In a robot's shoulder, this piece joins a strain wave reducer to a cast aluminium deck and holds the input shaft's first bearing. The datum is the reducer's hub face, plus towards the reducer. The hub is 110 mm across, with an 84 mm mouth and twelve M5 threads on a 100 mm circle. The deck begins at −6, is 9 mm thick and has a 58 mm bore. A 3 mm pin at radius 50 must fix the angle of all three.

The bearing, 35 × 47 × 7 mm, lies from −18 to −11 and must locate the shaft both ways. The shaft's 38 mm collar runs from −11 to +6, and grease must not pass along it to the belt. The joint peaks at 230 Nm, and belt pull is under 200 N. Build 300 yearly.

Reducer, bearing and deck must share one axis, so I make this a turned ring with all its fits concentric. 6061 expands with the cast deck, and the loads are modest: 230 Nm at a 50 mm radius is 4.6 kN, under 400 N for each of twelve screws.

A 110 × 6 mm flange fills the gap between deck and hub. On one side a 2.5 mm high pilot enters the reducer's mouth; on the other a 58 mm spigot enters the deck. The bearing seat is 46.99 mm, slightly tight. A shoulder with a 43.5 mm bore stops the bearing at −11, and a circlip groove at −18 holds it from behind.

At the reducer end a 50 mm seat takes a 5 mm lip seal that runs on the shaft's collar. The pin hole is reamed to 2.98 mm, so the pin stays in the flange and stands out of both faces.

The part in build123d (millimetres):

```python
"""J2 cartridge."""

from collections import namedtuple
from math import cos, radians, sin
from build123d import *

SEAM_Z = 216  # J1 seam above the table
SHOULDER_X, SHOULDER_Z = 90, 365
FORE_LENGTH = 358
SIDE = Plane((SHOULDER_X, 0, SHOULDER_Z - SEAM_Z), (1, 0, 0), (0, -1, 0))  # in the turret, on J2
LEAD_IN = 0.5
PLAY = 0.03
PRESS = 0.02
BEARING_PRESS = 0.01
CLEAR = {2.5: 2.9, 3: 3.4, 4: 4.5, 5: 5.5, 6: 6.6, 8: 9, 10: 11}  # ISO 273
SUNK_D = 6.8  # countersink for ISO 10642 M3
Reducer = namedtuple("Reducer", "size ring ring_pcd ring_screw screw_length hub hub_pcd hub_screw count length proud mouth grams")
SIZE_32 = Reducer(32, 142, 132, 5, 35, 110, 100, 5, 12, 42, 16, 84, (1250, 1250, 450))  # hollow hat units with a crossed roller bearing
SIZE_14 = Reducer(14, 70, 64, 3, 22, 50, 44, 3, 8, 23.5, 7, 36, (150, 200, 60))
Motor = namedtuple("Motor", "frame length pilot pcd screw flange shaft shaft_length key rotor")
MOTOR_750 = Motor(80, 128, 70, 90, 5, 8, 19, 35, 6, (44, 48))  # 80 and 40 servo frames, with brake and encoder
MOTOR_100 = Motor(40, 100, 30, 45, 3, 5, 8, 25, 3, (20, 36))
Cap = namedtuple("Cap", "bearing outer width seal body plug press sleeve length head steady steady_outer overhang", defaults=[0] * 6)
LARGE_CAP = Cap(6707, 44, 5, 42, 50, 36, 0.06, 30, 93, 16, 6706, 37, 2.5)
SMALL_CAP = Cap(6800, 19, 5, 0, 25, 10, 0.03)
Input = namedtuple("Input", "shaft outer width bore collar seal spigot land end cam cam_press teeth pitch belt pulley_hub face plate cap set_screw key")
LARGE = Input(35, 47, 7, 31, 38, 50, 58, -11, -21, 14, 0.04, 32, 5, 12, 7, -29, 8, LARGE_CAP, 4, (2, 12, 1.2))  # 6807 bearing, HTD 5M
SMALL = Input(10, 19, 5, 0, 12, 22, 36, -1.5, -9.5, 8, 0.02, 24, 3, 6, 4.5, -14.5, 5, SMALL_CAP, 3, (3, 10, 1.8))  # 6800 bearing, HTD 3M
CARTRIDGE_FLANGE, CARTRIDGE_PILOT, SEAL_W = 6, 2.5, 5
HUB_PIN = (3, 14)
CLIP = {47: (48.2, 1.5, 2.3), 37: (38.2, 1.5, 2.3), 27: (27.8, 1.2, 1.75), 19: (19.6, 1, 1.75)}  # rings without lugs, type SB: groove, thickness, width
CLIP_PLAY = 0.1
Drive = namedtuple("Drive", "reducer input motor ratio hub ring deck centres motor_z")
J2_BELT = -123
J2 = Drive(SIZE_32, LARGE, MOTOR_750, 100, Plane(SIDE.location * Pos(0, 0, 54) * Rot(0, 0, J2_BELT)), Plane.XY.offset(54), 9, 70, -58)
J5 = Drive(SIZE_14, SMALL, MOTOR_100, 80, Plane((FORE_LENGTH, 0, 50.5), (-1, 0, 0), (0, 0, -1)), Plane((0, 0, 50.5), (1, 0, 0), (0, 0, -1)), 5.5, 126, -1)


def polar(r, angle, at=(0, 0)):
    return at[0] + r * cos(radians(angle)), at[1] + r * sin(radians(angle))


def circle_of(pcd, count, first=None, at=(0, 0)):
    """Points on a bolt circle, straddling the axes unless the first angle is given."""
    return [polar(pcd / 2, (180 / count if first is None else first) + 360 * k / count, at) for k in range(count)]


J5_FLANGE, J5_PILOT = 53, 4.5
UP = (Align.CENTER, Align.CENTER, Align.MIN)
ORIGIN = ((0, 0),)


def polygon(points, plane=Plane.XY, z=0):
    return plane.offset(z) * Face(Wire.make_polygon(points))


def bore(plane, d, z0, z1, at=ORIGIN, mode=Mode.SUBTRACT):
    with Locations(plane), Locations(*[(x, y, min(z0, z1)) for x, y in at]):
        Cylinder(d / 2, abs(z1 - z0), align=UP, mode=mode)


def spin(profile, plane=Plane.XY, at=ORIGIN, mode=Mode.ADD):
    """Revolves a profile of (diameter, z)."""
    shape = Solid.revolve(polygon([(d / 2, z) for d, z in profile], Plane.XZ), 360, Axis.Z)
    add([plane.location * Pos(x, y) * shape for x, y in at], mode=mode)


def countersunk(plane, z0, z1, at):
    way, hole = (1 if z1 > z0 else -1), CLEAR[3]
    spin([(0, z0), (SUNK_D, z0), (hole, z0 + way * (SUNK_D - hole) / 2), (hole, z1), (0, z1)], plane, at, Mode.SUBTRACT)


def hub_holes(drive):
    return circle_of(drive.reducer.hub_pcd, drive.reducer.count)


def pin_hole(drive):
    return [(drive.reducer.hub_pcd / 2, 0)]


def clip_z(kit):
    """Where the circlip meets the bearing that locates the shaft."""
    return kit.land - kit.width


def seal_z(drive):
    """The floor of the lip seal's seat in a cartridge."""
    return (J5_PILOT if drive is J5 else CARTRIDGE_PILOT) - SEAL_W


def cartridge_profile(drive):
    kit, reducer, c = drive.input, drive.reducer, LEAD_IN
    (groove, thick, _), floor, top = CLIP[kit.outer], seal_z(drive), seal_z(drive) + SEAL_W
    back, spigot, pilot, tight = clip_z(kit) - thick - CLIP_PLAY, kit.spigot - PLAY, reducer.mouth - PLAY, kit.outer - BEARING_PRESS
    inside = [(tight + 2 * c, kit.end), (tight, kit.end + c), (tight, back), (groove, back), (groove, clip_z(kit)), (tight, clip_z(kit)), (tight, kit.land), (kit.outer - 3.5, kit.land),
              (kit.outer - 3.5, floor), (kit.seal, floor), (kit.seal, top - c), (kit.seal + 2 * c, top), (pilot - 2 * c, top), (pilot, top - c)]
    if drive is J5:
        return inside + [(pilot, -drive.deck), (J5_FLANGE, -drive.deck), (J5_FLANGE, kit.end + c), (J5_FLANGE - 2 * c, kit.end)]
    return inside + [(pilot, 0), (reducer.hub, 0), (reducer.hub, -CARTRIDGE_FLANGE), (spigot, -CARTRIDGE_FLANGE), (spigot, kit.end + c), (spigot - 2 * c, kit.end)]


drive = J2

with BuildPart() as part:
    spin(cartridge_profile(drive))
    if drive is J5:
        countersunk(Plane.XY, SMALL.end, -drive.deck, hub_holes(drive))
    else:
        bore(Plane.XY, CLEAR[drive.reducer.hub_screw], -CARTRIDGE_FLANGE, 0, hub_holes(drive))
        bore(Plane.XY, HUB_PIN[0] - PRESS, -CARTRIDGE_FLANGE, 0, pin_hole(drive))

result = part.part
```
